- Keeps a chuck's key pinion from sliding out of its radial bore, while the pinion still turns.
- Hole in the chuck: from the back face, 6 mm in diameter for 11 mm, then 5 mm down to 38 mm.
- Pinion: 25 mm in diameter, its axis square to the hole, 27 mm from the back face and 12.5 mm to one side of the hole's axis. A ring groove in it, 5.1 mm wide with its floor at 9.9 mm radius, lines up with the hole.
- A flat flange covers the back face in use; nothing may stand out.
- Load: about 0.5 kN outward on the pinion when the key is pulled hard.
- Three per chuck, 1,800 a year.
- Must come out for cleaning; oily.

Lying in the pinion's groove, the pin blocks it endways but not in rotation. The load is light: even if the hole held only the pin's two ends, 500 N over two sections of 18.9 mm² would be 13 MPa in shear. Free-cutting steel is enough, turned from bar and blackened.

The shank is 4.9 mm in diameter. That slides into the 5 mm hole, gives the pinion 0.2 mm of end play in its groove, and stays 0.15 mm clear of the groove's floor.

The pin is 33 mm long. Set 1 mm below the back face, it reaches 34 mm deep, 7 mm past the pinion's axis, so the groove bears on full diameter and not on the chamfered tip. The outer 8 mm is a 5.9 mm head that fills the hole's mouth. A slot 1 mm wide and 1.5 mm deep in it takes a screwdriver, to free the pin before it is shaken out. A full 6 mm head would have no clearance in its 6 mm hole: it could jam there, and a screwdriver can turn it but not pull it. At 5.9 mm the head has the same 0.1 mm of play as the shank, and still can't enter the 5 mm hole.

The model, in FreeCAD:

```python
"""Retaining pin. Z runs into the hole from the head's slotted end, which sits 1 mm below the chuck's back face."""

import FreeCAD as App
import Part
from FreeCAD import Vector

EDGE = 0.5
PIN_R = 2.5
PIN_L = 33


def turned(outside):
    points = [(0, outside[0][1]), *outside, (0, outside[-1][1])]
    points.append(points[0])
    section = Part.Face(Part.makePolygon([Vector(r, 0, z) for r, z in points]))
    return section.revolve(Vector(0, 0, 0), Vector(0, 0, 1), 360)


PIN = [
    (2.4, 0),
    (2.95, 0.6),  # the head has 0.1 mm of play in its 6 mm hole
    (2.95, 7.4),
    (PIN_R - 0.05, 8),
    (PIN_R - 0.05, PIN_L - EDGE),
    (PIN_R - 0.05 - EDGE, PIN_L),
]
PIN_SLOT = (1, 1.5)

pin = turned(PIN)
slot = Part.makeBox(10, *PIN_SLOT, Vector(-5, -PIN_SLOT[0] / 2, 0))

result = pin.cut(slot)
Part.show(result)
```
